- Holds a porcelain bushing down on a transformer cover, by way of four loose claws.
- Datum: bushing axis and cover top. Four M10 studs stand on a 123 mm circle at 90 degrees.
- Each claw sits round its stud. Its flat top is 30 up, 26 wide at the stud, and runs inward to a radius of 43, where the claw grips the porcelain.
- The porcelain's foot is 102 across and may be fired 4 % large. A shed of 134 sits higher up, so the ring has to pass the foot.
- Up to 2 kN a stud, under nut and washer.
- Outdoors; the next bushing is 230 away.
- 1200 a year.

A foot fired 4 % large measures 106.1, so the bore is 107. That leaves the ring bearing on the claws from a radius of 53.5 outward, while the studs pull at 61.5.

The 8 mm offset tries to turn the ring inside out. Four times 2000 N x 8 mm, over 2π, is a hoop moment of 10.2 N m. Across a stud hole the ring has 10 mm of width left and is 7.94 thick, a modulus of 105 mm3, so the stress is 97 MPa. S235 carries that.

The body is 138 across. Only at the studs does it grow, by ears of radius 13. They leave 7.5 mm of steel outside each hole, where the plain body would leave 2.

A flat plate suits the laser. The 11 mm stud holes are drilled in a jig, and zinc plating protects it outdoors.

The model, in build123d:

```python
"""Clamp ring. The bushing's axis is z; z = 0 is the ring's underside, 30 above the cover top."""

from build123d import *

CLEAR = {6: 6.6, 8: 9, 10: 11, 12: 13.5, 16: 17.5, 20: 21}
HV_STUD_CIRCLE = 123
HV_STUD_ANGLES = [45, 135, 225, 315]
RING_D = 138
RING_BORE = 107
RING_EAR = 13
RING_T = 7.94

with BuildPart() as part:
    with BuildSketch() as plan:
        Circle(RING_D / 2)
        with PolarLocations(HV_STUD_CIRCLE / 2, len(HV_STUD_ANGLES), HV_STUD_ANGLES[0]):
            Circle(RING_EAR)
            Circle(CLEAR[10] / 2, mode=Mode.SUBTRACT)
        Circle(RING_BORE / 2, mode=Mode.SUBTRACT)
    extrude(plan.sketch, RING_T)

result = part.part
```
